This cover shields a spraying drone's electronics and carries its front sensors. In mm ahead of the aircraft's middle, across, and above the floor: M4 pillars end at heights of 704 to 705 at (326, ±105), (385, ±105) and (310, ±199), and a bracket has M4 threads at (426, ±37), height 573.5. On top sit a 0.43 kg radar, its 88 mm body sunk in at 442 with its flange at height 795 and an M5 thread in each side 24 below that, and M8 antenna studs at (332, ±171); below hang a camera (M8) at 462 and lamps (M6) at (462, ±63), near height 571. A lidar looks out at 511, height 633, its face 66 wide, 115 high and leaning 8°, on a body 78 by 118, and the tank begins at 287. The frame lies under the cover from 404 back, up to 695 high, and the folding arms leave at its sides. Rotor blades beat at up to 72 Hz, spray and hosing are constant, and 3,000 are made yearly.

The radar stands high on a thin cover, so stiffness decides. PA6-GF30 is about three times as stiff as plain ABS, and moulding gives the whole form in one piece. Thermoforming is cheaper to tool, but thins at deep corners just where the radar needs support.

The wall is 2.5 mm. A ridge under the radar, cheeks beside the lidar and folded wings stiffen it by shape. Eight screws hold it: six on the pillars and two at the chin. I estimate that it first rings a little above 75 Hz, close over the blades' beat, so this needs a test.

The shell opens to the rear and the mould draws forward, with 0.85° of draft on the long faces. Slides form the radar's seat and the air slots in the cheeks. The lidar's window is moulded in line with the draw, and the screw and stud holes are drilled. The rear edge ends 3 mm before the tank. Paint protects it from sun.

The model, in CadQuery:

```python
"""Nose shell, drawn where it stands: x = 0 is the aircraft's middle, with the nose toward -x, and z = 0 is the floor.
It carries the radar and the antennas, and is screwed down at its chin, its shoulders and its wings' tips: by estimate it first rings a little above 75 Hz, close over the blades' beat."""

import math
import cadquery as cq

DECK_BOLTS = [(x, y) for x in (326, 385) for y in (-105, 105)]
WING_BOLT = (310, 199)
SHELL_WALL, NOSE_BACK, DOME_X, DOME_SEAT = 2.5, -290, -442, 795
ANTENNA_AT, WING_TOP, NOSE_FLOOR, FACE_LEAN, NOSE_DRAFT = (-332, 171), 705.9, 569, 8, 0.85
LIDAR_AT = (-511, 0, 633)
SHUT_OFF = 3.2  # the lean of the faces on which a mould's halves shut
INSIDE_R, RIB_R = 1.4, 0.7  # of the mouldings' inside corners: half a wall, and a quarter at the roots of ribs
UP, DOWN, SIDES = (0, 0, 1), (0, 0, -1), (1, -1)
ALONG_Y = cq.Location(cq.Plane.named("ZX"))  # sketches in z and x, heights along y


def tan(degrees):
    return math.tan(math.radians(degrees))


def rect(x0, x1, y0, y1, r=0):
    return [(x0, y0, r), (x1, y0, r), (x1, y1, r), (x0, y1, r)]


def mirrored(half):
    """A whole outline from its half on the +y side."""
    return half + [(x, -y) for x, y in reversed(half)]


def outline(points, z=0, inset=0):
    """The closed wire through (x, y) or (x, y, corner radius), moved inward by inset."""
    at = [cq.Vector(p[0], p[1], z) for p in points]
    turn = math.copysign(1, sum(a.cross(b).z for a, b in zip(at, at[1:] + at[:1])))
    corners = []
    for k, p in enumerate(at):
        a, b = (p - at[k - 1]).normalized(), (at[(k + 1) % len(at)] - p).normalized()
        p = p + cq.Vector(-a.y - b.y, a.x + b.x, 0) * (turn * inset / (1 + a.dot(b)))
        if len(points[k]) < 3 or not points[k][2]:
            corners.append([p])
            continue
        r, half = max(points[k][2] - inset * turn * math.copysign(1, a.cross(b).z), 0.3), math.acos(a.dot(b)) / 2
        corners.append([p - a * (r * math.tan(half)), p + (b - a).normalized() * (r / math.cos(half) - r), p + b * (r * math.tan(half))])
    edges = []
    for corner, following in zip(corners, corners[1:] + corners[:1]):
        if len(corner) == 3:
            edges.append(cq.Edge.makeThreePointArc(*corner))
        if (following[0] - corner[-1]).Length > 1e-5:
            edges.append(cq.Edge.makeLine(corner[-1], following[0]))
    return cq.Wire.assembleEdges(edges)


def slab(points, z0, z1, draft):
    """An outline at z0, carried to z1 and narrowing by draft."""
    return cq.Solid.makeLoft([outline(points, z0), outline(points, z1, abs(z1 - z0) * tan(draft))], True)


def half_space(at, along):
    """All that lies beyond a plane, for cutting away."""
    return cq.Solid.makeCylinder(2000, 3000, cq.Vector(at), cq.Vector(along))


def seams(body, *parts):
    """The edges along which the parts of a united body meet: those that none of the parts had."""
    own = cq.Compound.makeCompound([edge for part in parts for edge in part.Edges()])
    return [edge for edge in body.edges().vals() if cq.Vertex.makeVertex(*edge.positionAt(0.5).toTuple()).distance(own) > 1e-4]


def corners(body, inside=False, least=10):
    """The sharp outside or inside edges of a body: those at which its faces turn by least degrees or more."""
    solid = body.solids().val()
    found = []
    for edge in solid.Edges():
        faces = edge.ancestors(solid, "Face").Faces()
        if len(faces) != 2:
            continue
        middle = edge.positionAt(0.5)
        a, b = (face.normalAt(middle) for face in faces)
        # a point just beside the edge, square to the faces' mean normal, is in the material only at an inside corner
        if math.degrees(a.getAngle(b)) > least and solid.isInside(middle + (a - b).normalized() * 0.01) == inside:
            found.append(edge)
    return found


def faceted(inside, radius, wall=0, side=(), front=(), plan=(), bevels=(), both=True, pull=None):
    """A body of flat facets with rounded edges, or the room in it. side (x, z), front (y, z) and plan (x, y) are chains of its outlines;
    a bevel is a facet through three points. both mirrors it about y = 0. pull = (way, where, degrees) gives draft to facets that lie along that way."""
    inside = cq.Vector(inside)
    facets = [[cq.Vector(p) for p in three] for three in bevels]
    for chain, lift, normal in (
        (side, lambda p: cq.Vector(p[0], 0, p[1]), (0, 1, 0)),
        (front, lambda p: cq.Vector(0, p[0], p[1]), (1, 0, 0)),
        (plan, lambda p: cq.Vector(p[0], p[1], 0), UP),
    ):
        facets += [[lift(p), lift(q), lift(p) + cq.Vector(normal)] for p, q in zip(chain, chain[1:])]
    if both:
        facets += [[cq.Vector(p.x, -p.y, p.z) for p in three] for three in facets if abs((three[1] - three[0]).cross(three[2] - three[0]).y) > 1e-6]
    core = cq.Workplane("XY").box(1400, 1400, 1400).translate(inside)
    for p, q, r in facets:
        n = (q - p).cross(r - p).normalized()
        n = n * math.copysign(1, n.dot(p - inside))
        if pull:
            along = cq.Vector(pull[0])
            if abs(n.dot(along)) < 1e-6:
                p, n = p + along * (pull[1] - p.dot(along)), (n + along * tan(pull[2])).normalized()
        core = core.cut(half_space(p - n * radius, n))
    hollow = core.solids().val().shell([], radius - wall)
    return cq.Solid.makeSolid(max(hollow.Shells(), key=lambda skin: skin.Area()))


def other_side(shape):
    return shape.mirror("XZ")


def hole(at, along, d, depth):
    """What a drill takes out; depth is that of the hole's full diameter."""
    at, along = cq.Vector(at), cq.Vector(along).normalized()
    tip = cq.Solid.makeCone(d / 2, 0, 0.3 * d, at + along * depth, along)
    return cq.Solid.makeCylinder(d / 2, depth + 1.5, at - along * 1.5, along).fuse(tip)


def point(frame, *p):
    return cq.Vector((frame * cq.Location(p)).toTuple()[0])


def way(frame, *p):
    return point(frame, *p) - point(frame, 0, 0, 0)


NOSE_PULL = ((-1, 0, 0), -NOSE_BACK, NOSE_DRAFT)


def nose_level(x, z, facing_up=1):
    """The frame of a level face of the nose, which has its draft."""
    return cq.Location((x, 0, z + facing_up * (x - NOSE_BACK) * tan(NOSE_DRAFT)), (0, 1, 0), -facing_up * NOSE_DRAFT)


def lidar_frame():
    """On the nose's face: z points forward, and x up."""
    return cq.Location(LIDAR_AT, (0, 1, 0), -90 - FACE_LEAN)


def nose_body(wall):
    back = [(NOSE_BACK + 30, 0), (NOSE_BACK + 30, 10)]
    face = [point(lidar_frame(), x, 0, 0).toTuple()[::2] for x in (-60, 80)]
    centre = faceted((-450, 0, 650), 4, wall, side=face + [(-505, 725)], front=[(0, NOSE_FLOOR), (62, NOSE_FLOOR), (62, 727), (0, 727)], plan=back, pull=NOSE_PULL)
    cheek = faceted((-450, 68, 660), 5, wall, side=[(-509, 570), (-530, 716), (-487, 757), (-290, 784)], front=[(45, 780), (45, 520), (95, 520), (95, 700), (72, 784)], plan=[(-220, 0), (-220, 10)], both=False, pull=NOSE_PULL,
                    bevels=[((-503, 72, 570), (-524, 72, 716), (-462, 92, 650)), ((-509, 60, 570), (-530, 60, 716), (-502, 73, 570)), ((-524, 72, 716), (-484, 66, 757), (-462, 90, 700))])
    wings = faceted((-400, 0, 660), 10, wall, front=[(0, WING_TOP + 2), (226, WING_TOP + 2), (226, 630), (80, NOSE_FLOOR + 3), (0, NOSE_FLOOR + 3)], plan=back, pull=NOSE_PULL,
                    bevels=[((-464, 80, 666), (-454, 80, 573), (-441, 224, 684)), ((-464, 80, 666), (-441, 224, 684), (-440, 80, 705))])
    r = 48
    plan = lambda ahead: [(DOME_X - r - ahead, -r + 0.7, r - 1.5), (NOSE_BACK + 30, -r - 2.7), (NOSE_BACK + 30, r + 2.7), (DOME_X - r - ahead, r - 0.7, r - 1.5)]
    ridge = cq.Workplane(obj=cq.Solid.makeLoft([outline(plan(-0.6), DOME_SEAT + 6, wall + 0.4), outline(plan(9), 712, wall - 5.8)], True))
    ridge = ridge.cut(half_space(point(dome_frame(), 0, 0, -wall), way(dome_frame(), *UP)))

    nose = cq.Workplane(obj=wings).union(cheek).union(other_side(cheek))
    roots = [edge for edge in seams(nose, wings, cheek, other_side(cheek)) if abs(edge.positionAt(0.5).y) > 70]
    nose = nose.newObject(roots).fillet(13 + wall)
    nose = nose.cut(half_space(point(under_nose(70), 0, 0, wall), way(under_nose(70), *DOWN)))
    nose = nose.union(ridge).union(centre)
    if wall:
        nose = nose.union(faceted((-400, 0, 730), 4, wall, side=[(-474, 710), (-450, 761), (-290, 783)], front=[(0, 710), (58, 710), (58, 790)], plan=back, pull=NOSE_PULL))
    nose = nose.cut(half_space((NOSE_BACK + 2 + wall, 0, 0), (1, 0, 0)))

    notches = lambda: [edge for edge in corners(nose, inside=not wall) if -600 <= edge.positionAt(0.5).x <= NOSE_BACK]
    if wall:
        nose = nose.newObject([edge for edge in notches() if abs(edge.positionAt(0.5).z - DOME_SEAT) <= 10]).fillet(INSIDE_R)
    return nose.newObject(notches()).fillet(RIB_R)


def dome_frame():
    return nose_level(DOME_X, DOME_SEAT + 2)


def antenna_frame(side):
    return nose_level(ANTENNA_AT[0], WING_TOP + 2) * cq.Location((0, side * ANTENNA_AT[1], 0))


def nose_opening():
    """What is left open behind the face, for the front frame and the arms. The mould's halves shut along the wings' edges, which lean for it."""
    low = cq.Workplane("XY", origin=(0, 0, 500)).polyline(mirrored([(-412, 150), (-433.5, 216), (-433.5, 260), (-250, 260)])).close().extrude(WING_TOP - 3.2 - 500)
    edge = (
        cq.Workplane("XY", origin=(0, 0, 690))
        .polyline([(-433.5, 216), (-385, 209), (-250, 209 - 135 * tan(SHUT_OFF)), (-250, 260), (-433.5, 260)])
        .close()
        .extrude(850 - 690)
    )
    return [low, edge, other_side(edge)]


def lidar_window():
    return cq.Solid.makeLoft([outline(rect(-56, 61, -34, 34, 2), -4), outline(rect(-59, 67, -40, 40, 2), 2)], True).moved(lidar_frame())


def nose_ports():
    """The radar's seat, and the air slots in the +y cheek."""
    low, high = -SHELL_WALL - 0.5, 80
    seat = cq.Solid.makeCone(88.4 / 2, 88.4 / 2 + (high - low) * tan(1.5), high - low, cq.Vector(0, 0, low)).moved(dome_frame())
    slot = [(656, -503, 2), (661, -490, 2), (692, -494, 2), (697, -508, 2)]
    slots = [slab(slot, 68, 300, -1), *(slab(rect(733, 749, x, x + 3, 1), 74, 300, -0.6) for x in (-434, -420, -406))]
    return seat, [s.moved(ALONG_Y) for s in slots]


def nose_moulding():
    seat, slots = nose_ports()
    shell = nose_body(0).cut(nose_body(SHELL_WALL)).cut(half_space((NOSE_BACK, 0, 0), (1, 0, 0)))
    for tool in [*nose_opening(), lidar_window(), seat, *slots, *map(other_side, slots)]:
        shell = shell.cut(tool)
    return shell


DOME_SCREW_DROP = 24
CAMERA_X = -462
LAMP_Y = 55


def under_nose(y):
    return nose_level(CAMERA_X, NOSE_FLOOR - (1 if abs(y) > 45 else 0), -1) * cq.Location((0, y, 0))


NOSE_BOLTS = DECK_BOLTS + [(WING_BOLT[0], s * WING_BOLT[1]) for s in SIDES]


def nose_holes():
    holes = [
        hole(point(antenna_frame(1), 0, 0, 0), way(antenna_frame(1), *DOWN), 8.5, 4),
        *(hole(point(nose_level(-x, WING_TOP + 2), 0, y, 0), DOWN, 4.5, 4) for x, y in NOSE_BOLTS if y > 0),
        hole(point(dome_frame(), 0, 50, -DOME_SCREW_DROP), (0, -1, 0), 5.5, 4),
        hole(point(under_nose(LAMP_Y + 8), 0, 0, 0), way(under_nose(0), *UP), 6.5, 4),
        hole(point(chin_frame(), *CHIN_SCREWS[1], 0), way(chin_frame(), *UP), 4.5, 4),
    ]
    return holes + [other_side(h) for h in holes] + [hole(point(under_nose(0), 0, 0, 0), way(under_nose(0), *UP), 8.5, 4)]


CHIN_SCREWS = [(0, -37), (0, 37)]


def chin_frame():
    """Under the nose's floor, behind the camera."""
    return nose_level(-426, NOSE_FLOOR, -1)


shell = nose_moulding()
for drilled in nose_holes():
    shell = shell.cut(drilled)

result = shell
```
